When a ladler's crank overruns, a steel dog on its back meets a stop screw. The dog hangs from the crank's bar, and a blow at its far end would twist that bar. Add a piece that prevents this.

Datum: crank axis; x along the crank; z forward from the machine's face plate.
- Crank hub: 88 mm across, from z = 50 to 135.
- Bar: 25 thick, from z = 105 to 130.
- Dog: from x = 102 to 137, 55 wide, from z = 17 to 105.
- The stop strikes the dog's side at x = 119, z = 26, with up to 11.8 kN. That is the drive's peak of 1,400 N m.
- Fixed screw heads reach z = 27 near the hub, and z = 50 beyond a radius of 115 mm.

All three neighbours are weldable steel. Blows are rare. 300 pieces a year.

The shortest way from dog to hub is a flat plate between them, as near to the blow as it can go. The hub begins at z = 50, so the plate lies flush with that end, at z = 50 to 70.

It is 55 mm wide like the dog, with the hub's 44 mm radius cut into its inner end. That leaves 58 mm of span and a weld seam at both ends. S355 matches the parts it joins, and the laser cuts the outline in one pass.

For the thickness, take moments about the bar. The blow acts 91.5 mm behind the bar's middle and the plate 57.5, so the plate carries 11.8 x 91.5 / 57.5 = 18.8 kN. At the hub's edge, 75 mm from the blow, that is 1,410 N m. With 20 mm of thickness it bends at 140 MPa. With 10 mm it would be 280, too close to yield for a welded joint.

The part in CadQuery (millimetres):

```python
"""Crank web."""

import cadquery as cq

CRANK_HUB_OUT = [(88, 50, 135)]
CRANK_BAR = dict(w=55, root=42, flare=150)  # w is the width of bar, dog and web; root and flare shape the bar alone and aren't used here
CRANK_DOG, CRANK_WEB_T = dict(at=102, t=35, z=17), 20  # a web ties the dog to the hub, so that the stops don't twist the bar

web = (
    cq.Workplane("XY", origin=(0, 0, CRANK_HUB_OUT[0][1]))
    .box(CRANK_DOG["at"], CRANK_BAR["w"], CRANK_WEB_T, centered=(False, True, False))
    .cut(
        cq.Workplane("XY", origin=(0, 0, CRANK_HUB_OUT[0][1]))
        .circle(CRANK_HUB_OUT[0][0] / 2)
        .extrude(CRANK_WEB_T)
    )
)

result = web
```
